The motor compartment in a robot's forearm has a service opening with a bolted cover. Please design the seal between them, for IP67 in coolant and oil mist.

Both faces are flat. In the joint plane, with x along the forearm, they run from x -112 to 260 and about 70 mm to each side of the centreline. The opening runs from x -98 to 252 and 62 to each side, and it narrows toward the rear. Six M4 screws at x 0, 121 and 242, z ±63.5, stand on pads that reach in to z ±58.5. The cover is placed for a joint gap of 0.8 mm. Fitters will take it off to unplug the motors, so the seal should come away whole. Yearly need: 3,000.

A flat sheet seal suits two flat faces. NBR stands oil and coolant, and 1 mm sheet in a 0.8 mm gap is squeezed by a fifth. A steel-rule die cuts outline, window and holes together, which is cheap at this volume.

The outline follows the joint, from x -111.5 to 259.5. The window's long edges lie 57.5 mm from the centreline, not at the opening's 62. The frame so covers the screw pads fully, with 1 mm to spare, and is 11 to 13 mm wide along the sides. That leaves about 3 mm of rubber or more on either side of each 4.5 mm screw hole, and the frame holds together when it is lifted off. The window narrows toward the rear, as the opening does.

CAD program (CadQuery, mm):

```python
"""Forearm gasket, drawn flat: x runs along the forearm, y is the brief's z across it, and the sheet's thickness is along z."""

import math
import cadquery as cq

GASKET_SHEET = 1
CLEARANCE = {3: 3.4, 4: 4.5, 5: 5.5, 6: 6.6, 8: 9, 10: 11, 12: 13.5, 16: 18}


def flipped(points):
    return [(p[0], -p[1], *p[2:]) for p in reversed(points)]


def polar(radius, angle, centre=(0, 0)):
    return centre[0] + radius * math.cos(math.radians(angle)), centre[1] + radius * math.sin(math.radians(angle))


COVER_SCREWS = [(x, z) for x in (0, 121, 242) for z in (63.5, -63.5)]
COVER_GASKET = [(255, 64.4, 4.5), (-55, 50, 20), (-80, 48.5, 20), (-101.5, 55, 10)]
COVER_WINDOW = [(242, 52, 10), (-30, 42, 20), (-84, 14, 14), (-84, -14, 14), (-30, -42, 20), (242, -52, 10)]


def outline(circles):
    """The belt round circles (x, y, r) listed anticlockwise; a negative r is a hollow corner."""
    pairs = list(zip(circles, circles[1:] + circles[:1]))
    normals = [math.degrees(math.atan2(b[1] - a[1], b[0] - a[0]) - math.acos((a[2] - b[2]) / math.dist(a[:2], b[:2]))) for a, b in pairs]
    belt = cq.Workplane("XY").moveTo(*polar(circles[0][2], normals[-1], circles[0]))
    for k, (a, b) in enumerate(pairs):
        start, end = normals[k - 1], normals[k]
        sweep = (end - start) % 360 - 360 * (a[2] < 0)
        belt = belt.threePointArc(polar(a[2], start + sweep / 2, a), polar(a[2], end, a))
        belt = belt.lineTo(*polar(b[2], end, b))
    return belt.close()


window = [(x, math.copysign(min(abs(z), 57.5 - r), z), r) for x, z, r in COVER_WINDOW]

screw_holes = cq.Workplane("XY").pushPoints(COVER_SCREWS).circle(CLEARANCE[4] / 2).extrude(GASKET_SHEET)

result = (
    outline(COVER_GASKET + flipped(COVER_GASKET))
    .extrude(GASKET_SHEET)
    .cut(outline(window).extrude(GASKET_SHEET))
    .cut(screw_holes)
)
```
